A softener draws its brine with a water jet, without a pump. This insert makes the jet. It slides into a stepped hole; depths are measured outward from the hole's inner shoulder.

- Hole: 9 mm to 5 mm, 10 mm from 6.5 to 22 mm, 11 mm from 23.5 to the mouth at 36 mm, where a flat cover closes it.
- Inside the shoulder a 7.5 mm passage, 12 mm long, leads to the tank.
- Brine enters from one side through a 6 mm hole at 10 mm.
- Screened water enters from the opposite side, through a slot 8 mm wide from 24 mm to the mouth.
- The three waters must stay apart, and the part must not turn.
- Supply 2 to 6 bar, outlet nearly unpressurised. Flow wanted: 1 to 3 L/min.
- Yearly need: 20,000.

Water and brine openings lie on opposite sides, so I cut both windows straight across the insert. PVC stands the brine, and two mould pins that meet in the brine window form nozzle and throat on one line.

The nozzle is 1.2 mm. At 6 bar the jet reaches √(2 × 600,000 / 1000) = 35 m/s, ideally 2.4 L/min; at 2 bar it is 1.4 L/min. The jet crosses a 3 mm gap, where it picks up brine, and enters a 2 mm throat that widens to 3 mm in the tail. Suction at 2 bar is to be tested.

O-ring grooves at 3 and 17 mm seal either side of the brine. Each leaves 1.25 mm for a 1.5 mm cord, 17% squeeze. The body steps from 8.8 to 9.8 mm with the hole. A key 7.7 mm wide lies in the water slot and keeps the windows facing their passages.

CAD program (FreeCAD, mm):

```python
"""Injector."""

import math

import FreeCAD as App
import Part
from FreeCAD import Vector

INJECTOR_BORE = 10
INJECTOR_X = (26, 62)
CROSSWAY = 8
INJECTOR_L = INJECTOR_X[1] - INJECTOR_X[0]
STEM_X = 36


def turn(rows):
    """A solid of revolution through rows of (diameter, height)."""
    points = [(0, rows[0][1]), *((d / 2, z) for d, z in rows), (0, rows[-1][1]), (0, rows[0][1])]
    profile = Part.Face(Part.makePolygon([Vector(x, 0, z) for x, z in points]))
    return profile.revolve(Vector(0, 0, 0), Vector(0, 0, 1), 360)


def groove(d, start, width):
    """An O-ring's groove, down to the diameter d."""
    base = Vector(0, 0, start)
    return Part.makeCylinder(d, width, base).cut(Part.makeCylinder(d / 2, width, base))


def rectangle(width, height, x, z):
    """A rectangular wire across x, centred at the height z."""
    y, h = width / 2, height / 2
    corners = [(-y, -h), (y, -h), (y, h), (-y, h), (-y, -h)]
    return Part.makePolygon([Vector(x, a, z + b) for a, b in corners])


def slits(width, height, reach, z):
    """A window right through along x at the height z, drafted both ways from the middle."""
    draft = 2 * reach * math.tan(math.radians(0.7))
    half = Part.makeLoft(
        [rectangle(width, height, 0, z), rectangle(width + draft, height + draft, reach, z)],
        True,
        True,
    )
    return half.fuse(half.mirror(Vector(0, 0, 0), Vector(1, 0, 0)))


SUCTION, DIFFUSER = STEM_X - INJECTOR_X[0], 6.5
INJECTOR_RINGS = (SUCTION - 7, SUCTION + 7)
THROAT = [(3, -DIFFUSER), (2, 0.5), (2, SUCTION)]
NOZZLE = [(1.2, SUCTION), (1.2, SUCTION + 3), (6, SUCTION + 13), (6.4, INJECTOR_L)]

injector = turn([
    (5.5, -DIFFUSER),
    (5.5, 0),
    (INJECTOR_BORE - 1.2, 0),
    (INJECTOR_BORE - 1.2, SUCTION),
    (INJECTOR_BORE - 0.2, SUCTION),
    (INJECTOR_BORE - 0.2, INJECTOR_L),
])

key_y, key_z, key_l = (CROSSWAY - 0.3) / 2, 2.2 / 2, 4.8
taper = key_l * math.tan(math.radians(0.7))
key = Part.makeWedge(
    -key_y, 0, -key_z, -key_z + taper, -key_y + taper,
    key_y, key_l, key_z, key_z - taper, key_y - taper,
)
key = key.rotated(Vector(0, 0, 0), Vector(0, 0, 1), 90)
key = key.translated(Vector(-2.5, 0, INJECTOR_L - 1.3))
injector = injector.fuse(key)

for z, d in zip(INJECTOR_RINGS, (INJECTOR_BORE - 3.5, INJECTOR_BORE - 2.5)):
    injector = injector.cut(groove(d, z - 1.05, 2.1))

injector = (
    injector
    .cut(groove(7.5, SUCTION - 3.5, 7))
    .cut(turn(THROAT))
    .cut(turn(NOZZLE))
    .cut(slits(4, 3, INJECTOR_BORE / 2, SUCTION))  # brine enters here
    .cut(slits(4, 8, INJECTOR_BORE / 2, INJECTOR_L - 7))  # water enters here
)

result = injector
Part.show(result)
```
